A robot's clamp holds a pneumatic gripper, cantilevered, by this part. Datum: the front face of the flange that it sits in, on the common axis. Distances run back toward the robot.

- Clamp: takes 30 mm h9 and needs 80 mm of straight length behind the flange.
- Flange: 8 mm thick, bore 30.5 mm. A pocket in its front face is 3 mm deep, 31.1 mm wide between parallel walls and 36 mm long, with 10 mm corner radii.
- A plate lies against the flange's front face. Its round recess, 28 mm wide and 1.5 mm deep, is there for centring.
- A screw head, 13 mm across and 8 mm high, stands on that recess's floor and must stay reachable.
- Loads: 480 N push, 415 N pull, 11 N·m bending. It may neither turn nor slip out.
- Low mass matters. 300 a year.

The clamp fixes the outside, and the screw head asks for a hollow middle. The shank is turned from 6061 tube with a 26 mm bore, which clears the head and lets a long key reach it. The 2 mm wall has a section modulus of 1,155 mm³, so 11 N·m makes about 10 MPa.

A collar, 34 mm across and 3 mm thick, fills the depth of the flange's pocket. Under pull it bears on the pocket's floor; under push it bears on the plate in front. Two milled flats, 31 mm apart, stop it turning.

Behind the collar, a short seat of 30.58 mm presses into the 30.5 mm bore. The clamping length is 29.97 mm, so it passes through that bore without being scratched. It runs 89 mm beyond the flange and ends in a 0.5 mm lead chamfer. A 27.92 mm spigot, 1.3 mm long, centres the shank in the plate without touching the recess's floor.

CAD program (CadQuery, mm):

```python
"""Shank."""

import cadquery as cq

LEAD = 0.5  # lead-in of bores and spigots
BREAK = 0.3  # broken edges and small lead-ins
PILOT_PLAY = 0.08  # a spigot is this much under its bore
PLATE_T = 8
SHANK_D, SHANK_L = 30, 89  # h9, for a 30 mm tool-frame clamp
SHANK_UNDER, SHANK_BORE, SHANK_LEAD = 0.03, 26, 0.5
COLLAR_D, COLLAR_T, COLLAR_FLATS = 34, 3, 31
SPIGOT_D = 28
SPIGOT_L = 1.3
FLANGE_BORE, SHANK_PRESS = 30.5, 0.08  # the shank is pressed in up to its collar


def turned(contour):
    """The half section of a turned piece, from (diameter, z), ready to revolve about z."""
    return cq.Workplane("XZ").polyline([(d / 2, z) for d, z in contour]).close()


def shank_outside():
    spigot, seat, d, end = SPIGOT_D - PILOT_PLAY, FLANGE_BORE + SHANK_PRESS, SHANK_D - SHANK_UNDER, PLATE_T + SHANK_L
    return [(spigot - 2 * BREAK, -SPIGOT_L), (spigot, BREAK - SPIGOT_L), (spigot, 0), (COLLAR_D, 0), (COLLAR_D, COLLAR_T),
            (seat, COLLAR_T), (seat, PLATE_T - 2 * LEAD), (d, PLATE_T), (d, end - SHANK_LEAD), (d - 2 * SHANK_LEAD, end)]


end = PLATE_T + SHANK_L
shank = turned(
    [(SHANK_BORE, -SPIGOT_L), *shank_outside(), (SHANK_BORE + 2 * LEAD, end), (SHANK_BORE, end - LEAD)]
).revolve(360, (0, 0, 0), (0, 1, 0))
flats = (
    cq.Workplane("XY")
    .rarray(COLLAR_FLATS + COLLAR_D, 1, 2, 1)
    .rect(COLLAR_D, COLLAR_D)
    .extrude(COLLAR_T)
)

result = shank.cut(flats)
```
